A 12 kV breaker's spring mechanism stands in front of its poles. This part closes its case behind and above, as an earthed barrier. Millimetres: x from centre, y back from cover face, z from floor.
- Case: sides at x ±246.96, floor z 161. Wall's front face y 255; roof top z 581, from y 20.
- M6 screws through each side at y/z 243/200, 243/500, 122/566.
- Mechanism: M8 at x ±52, z 200/290/430/545; lifts with 2.6 kN (410 N m / 0.16 m).
- Levers 19 thick, already fitted, cross the wall at x 0 and -140, z 178-238. The part comes from above.
- Wall: board standoffs 4.2, x 110/165/220, z 450/530; rail M5, x 133/197, z 345.
- Roof: shield M6, x ±228, y 94/150; hood M5, x -202/-20, y 120/154; grommet 40, -130/143; bush 11.9, -144/92; cable mounts M3, x -85/20/120, y 75.
- 1,500 yearly, indoors.

Wall and roof are folded from one blank of 3.04 mm DC01 steel, laser-cut and zinc-plated, so the corner between them needs no joint and the whole barrier is earthed through the case.

Flanges along both sides reach 22 mm from the sheet's inner face and lie against the case. The screws come from outside, so the flanges carry clinch nuts, 12 mm from that face. Their holes are drilled after folding, because the bend is close enough to distort them. A 20 mm lip stiffens the roof's free front edge.

The mechanism lifts with 2.6 kN. Over eight M8 bolts that is 325 N each, even if the floor took nothing.

The levers are in place before this part, so their two slots are open at the foot and the wall can be lowered over them. At 30 mm wide and up to z 250 they leave 5.5 mm beside each lever and 12 mm above.

The model, in FreeCAD:

```python
"""Case back."""

from math import sqrt
import FreeCAD as App
import Part
from FreeCAD import Vector


def grid(us, vs):
    return [(u, v) for u in us for v in vs]


def places(ties):
    return [at for at, *_ in ties.values()]


def both(size, middle=0):
    return middle - size, middle + size


T_CASE = 3.04
T_CRANK = 19.05
CLEAR = {3: 3.4, 4: 4.5, 5: 5.5, 6: 6.6, 8: 9, 10: 11, 12: 13}
CLINCH = {4: (7.9, 2, 5.4, 0.9), 5: (8.7, 2, 6.4, 0.9), 6: (11, 4, 8.7, 0.9), 8: (12.7, 5.5, 10.5, 1.4), 10: (17.4, 7.5, 14, 2.2)}  # body, height, shank, shank length
SOCKET = (-111, 616)
HOOD_W = 160
HOOD_SCREWS = grid(both(HOOD_W / 2 + 11, SOCKET[0]), (120, 154))
SHIELD_SCREWS = grid(both(228), (94, 150))
TRUCK_TOP = 158
INTERLOCK = (-122, 92)
PLUG_ROD = (-144, INTERLOCK[1])
INTERLOCK_SEAT = 11.9
CASE_HALF, CASE_Y, ROOF, WALL = 250, (20, 480), 581, 255
CASE_INNER, FLOOR, WALL_BACK = CASE_HALF - T_CASE, TRUCK_TOP + T_CASE, WALL + T_CASE
BACK_FLANGE = 22
BACK_SCREWS = [*grid([WALL - 12], (200, 500)), (122, ROOF - T_CASE - 12)]
ROOF_GROMMET = (-130, 143)
ROOF_GROMMET_D = 40
PLATE_BOLT_X = 52
PLATE_BOLT_Z = (200, 290, 430, 545)
WEB_IN = 112
WALL_BOLTS = grid(both(PLATE_BOLT_X), PLATE_BOLT_Z)
BOARD = (165, 490)
BOARD_HOLES = grid((-55, 0, 55), both(40))
TERMINALS = (165, 345)
RAIL_SCREW = 32
MAIN = (320, 208)
SIDE_HUB_R = 30
BIG_BEARING = (30, 55, 13)
HOUSING_LIP = 2
RING = 3.5
HOUSING_L = HOUSING_LIP + BIG_BEARING[2]
MAIN_STACK = WEB_IN + HOUSING_L + RING
SIDE_X = -MAIN_STACK - T_CRANK
STOP_ARM = 129
STOP = (SIDE_X + T_CRANK / 2, MAIN[0] - STOP_ARM)
STOP_Z = MAIN[1] + SIDE_HUB_R
ROOF_TIES = {"roof left": ((-85, 75), 0, 18), "roof middle": ((20, 75), 0, 20), "roof right": ((120, 75), 0, 20)}
THROUGH = 1000

XY = App.Rotation()
XZ = App.Rotation(Vector(1, 0, 0), 90)
YZ = App.Rotation(Vector(1, 1, 1), 120)


def outline(*corners):
    """A face within square corners (u, v, radius)."""
    turns = []
    for before, corner, after in zip(corners[-1:] + corners[:-1], corners, corners[1:] + corners[:1]):
        point, radius = Vector(corner[0], corner[1], 0), corner[2]
        if not radius:
            turns.append([point])
            continue
        back = (Vector(before[0], before[1], 0) - point).normalize()
        on = (Vector(after[0], after[1], 0) - point).normalize()
        turns.append([point + back * radius, point + (back + on) * (radius * (1 - sqrt(0.5))), point + on * radius])
    edges = []
    for turn, following in zip(turns, turns[1:] + turns[:1]):
        if len(turn) == 3:
            edges.append(Part.Arc(*turn).toShape())
        edges.append(Part.LineSegment(turn[-1], following[0]).toShape())
    return Part.Face(Part.Wire(edges))


def panel(us, vs, radius=0):
    """A rectangle between two values of u and two of v."""
    return outline((us[0], vs[0], radius), (us[1], vs[0], radius), (us[1], vs[1], radius), (us[0], vs[1], radius))


def disc(diameter, centre):
    return Part.Face(Part.Wire(Part.makeCircle(diameter / 2, Vector(centre[0], centre[1], 0))))


def folded(path, thickness):
    """The section of a sheet with two square folds that lies to the left of path; the inside radius is one thickness."""
    a, b, c, d = [Vector(u, v, 0) for u, v in path]
    first, middle, last = [Vector(p.y - q.y, q.x - p.x, 0).normalize() * thickness for p, q in ((a, b), (b, c), (c, d))]
    near = [(p.x, p.y, r) for p, r in zip((a, b, c, d), (0, 2 * thickness, 2 * thickness, 0))]
    inner = (a + first, b + first + middle, c + middle + last, d + last)
    far = [(p.x, p.y, r) for p, r in zip(inner, (0, thickness, thickness, 0))]
    return outline(*near, *far[::-1])


def pad(face, start, end, plane=XY):
    """Places a face on a main plane and extrudes it between two values of the third coordinate."""
    normal = plane.multVec(Vector(0, 0, 1))
    way = Vector(abs(normal.x), abs(normal.y), abs(normal.z))
    placed = face.transformed(App.Placement(way * start, plane).toMatrix())
    return placed.extrude(way * (end - start))


def drill(shape, diameter, centres, start=-THROUGH, end=THROUGH, plane=XY):
    return shape.cut([pad(disc(diameter, centre), start, end, plane) for centre in centres])


bend, front, under = 2 * T_CASE, WALL - BACK_FLANGE, ROOF - T_CASE - BACK_FLANGE
sheet = pad(folded([(WALL_BACK, FLOOR), (WALL_BACK, ROOF), (CASE_Y[0], ROOF), (CASE_Y[0], ROOF - 20)], T_CASE), *both(CASE_INNER - bend), YZ)
wall_flanges = pad(folded([(CASE_INNER, front), (CASE_INNER, WALL_BACK), (-CASE_INNER, WALL_BACK), (-CASE_INNER, front)], T_CASE), FLOOR + bend, ROOF - 2 * bend)
roof_flanges = pad(folded([(CASE_INNER, under), (CASE_INNER, ROOF), (-CASE_INNER, ROOF), (-CASE_INNER, under)], T_CASE), CASE_Y[0] + 2 * bend, front - 2, XZ)
back = sheet.fuse(wall_flanges).fuse(roof_flanges).removeSplitter()

back = back.cut([pad(panel(both(15, x), (TRUCK_TOP - 5, STOP_Z + 12), 5), -THROUGH, THROUGH, XZ) for x in (0, STOP[0])])
back = drill(back, CLINCH[6][2], BACK_SCREWS, plane=YZ)
back = drill(back, CLEAR[8], WALL_BOLTS, WALL, plane=XZ)
back = drill(back, 4.2, [(BOARD[0] + u, BOARD[1] + v) for u, v in BOARD_HOLES], plane=XZ)
back = drill(back, CLINCH[5][2], grid(both(RAIL_SCREW, TERMINALS[0]), [TERMINALS[1]]), plane=XZ)
back = drill(back, ROOF_GROMMET_D, [ROOF_GROMMET])
back = drill(back, INTERLOCK_SEAT, [PLUG_ROD])
back = drill(back, 3, places(ROOF_TIES))
back = drill(back, CLINCH[6][2], SHIELD_SCREWS)
back = drill(back, CLINCH[5][2], HOOD_SCREWS)

result = back.removeSplitter()
Part.show(result)
```
